Screens of up to 2.7 kg and 450 mm wide hang on the end of a jointed arm beside a machine, and each of 400 a year needs a piece between its back and the arm. The screen has four M4 threads on a 75 mm square; the arm ends in a bar 36 mm high and 20 mm wide with an upright hole for an M8 screw, 10 mm from its end, and a friction washer 1.6 mm thick lies above and below it. The screen must turn about that screw without the bar striking its back, stay where it is put, and survive a hand that leans on it with 100 N.

The joint needs two parallel lugs that squeeze bar and washers, and a plate for the screen. One folded sheet gives all three: 3 mm S355MC, laser cut, bent and powder coated black. The plate is 95 mm square.

The lugs stand 39.2 mm apart inside, which is 36 mm of bar and two washers, so tightening the M8 screw loads the washers and hardly bends the lugs. The pivot lies 32 mm from the screen's back. The bar's corners swing at 14 mm, well clear of the plate and its screw heads.

If one 32 mm wide lug takes everything, 127 N at 26 mm from the bend gives 3.3 N m and 69 MPa. That is about a fifth of the 355 MPa that this steel bears.

A hand on a top corner is worse. At 225 mm to the side, 100 N tilts the screen with 22.5 N m, which the lugs, 42.2 mm apart from middle to middle, take as 533 N sideways on each. At 30.5 mm from the plate's middle, that twists each lug's 32 x 3 mm root with 16.3 N m: 180 MPa of shear, which with the bending above equals 319 MPa of tension. Soft DC01 is sure to bear only 140 MPa and would bend for good. That is why the sheet is S355MC, which stays below its 355 MPa and still folds round an inside radius of 3 mm.

Slots 4 mm wide beside each lug relieve the bends. In the flat, the lugs run out past the plate's edge.

The part in build123d (millimetres):

```python
"""Screen fork. VESA plate on y = 0, with two lugs bent back round the arm's link."""

import math
from build123d import *

Y = Vector(0, 1, 0)
Z = Vector(0, 0, 1)
SIDES = (-1, 1)
CLEAR = {3: 3.4, 4: 4.5, 5: 5.5, 6: 6.6, 8: 9}
WASHER_T = 1.6
SHEET = 1.5  # only flange()'s default; this part's sheet and its bends' inside radius are FORK_T
KNUCKLE_H = 36
PIVOT_D = 8.2
VESA = 75
FORK_T = 3  # S355MC: a hand on the screen's corner would bend DC01 for good
FORK_REACH = 32


def front(y):
    """Sketch plane with x and z as its axes; it faces -y."""
    return Plane.XZ.offset(-y)


def corners(w, h, x=0, y=0):
    return [(x + i * w / 2, y + j * h / 2) for i in SIDES for j in SIDES]


def rect(x0, x1, y0, y1, radius=0, mode=Mode.ADD):
    with Locations(((x0 + x1) / 2, (y0 + y1) / 2)):
        if radius:
            RectangleRounded(abs(x1 - x0), abs(y1 - y0), radius, mode=mode)
        else:
            Rectangle(abs(x1 - x0), abs(y1 - y0), mode=mode)


def discs(points, d, mode=Mode.ADD):
    with Locations(*points):
        Circle(d / 2, mode=mode)


def pierce(points, d):
    discs(points, d, Mode.SUBTRACT)


def boss(spots, way, d, length, mode=Mode.ADD):
    with Locations(*[Plane(spot, z_dir=way) for spot in spots]):
        Cylinder(d / 2, length, align=(Align.CENTER, Align.CENTER, Align.MIN), mode=mode)


def drill(spots, way, d, depth):
    boss(spots, way, d, depth, Mode.SUBTRACT)


def flange(a, b, out, toward, leg, angle=90, t=SHEET, radius=None):
    """Bends a leg off the edge a-b of a sheet's inner face. The sheet ran along `out` and turns `toward`.
    Gives the leg's end in the same terms, for a further bend."""
    a, b, r = Vector(a), Vector(b), radius or t
    sin, cos = math.sin(math.radians(angle)), math.cos(math.radians(angle))
    with BuildSketch(Plane(a, x_dir=out, z_dir=out.cross(toward))) as section:
        with BuildLine():
            inner, outer = CenterArc((0, r), r, -90, angle), CenterArc((0, r), r + t, -90, angle)
            run = Vector(cos, sin) * leg
            Line(inner @ 0, outer @ 0)
            Polyline(outer @ 1, *([outer @ 1 + run, inner @ 1 + run] if leg else []), inner @ 1)
        make_face()
    extrude(section.sketch, (b - a).length, dir=(b - a).normalized())
    step = out * (r * sin + leg * cos) + toward * (r - r * cos + leg * sin)
    return a + step, b + step, out * cos + toward * sin, toward * cos - out * sin


FORK_GAP = KNUCKLE_H / 2 + WASHER_T

half, lug, root = VESA / 2 + 10, 16, FORK_GAP - FORK_T
with BuildPart() as fork:
    with BuildSketch(front(0)):
        RectangleRounded(2 * half, 2 * half, 6)
        pierce(corners(VESA, VESA), CLEAR[4])
        for s in SIDES:
            rect(-lug, lug, s * root, s * half, mode=Mode.SUBTRACT)
            for k in SIDES:
                rect(k * lug, k * (lug + 4), s * (root - 2), s * half, mode=Mode.SUBTRACT)
    extrude(amount=-FORK_T)
    for s in SIDES:
        flange((-lug, FORK_T, s * root), (lug, FORK_T, s * root), Z * s, Y, FORK_REACH + 12 - 2 * FORK_T, t=FORK_T)
    drill([(0, FORK_REACH, -half)], Z, PIVOT_D + 0.3, 2 * half)

result = fork.part
```
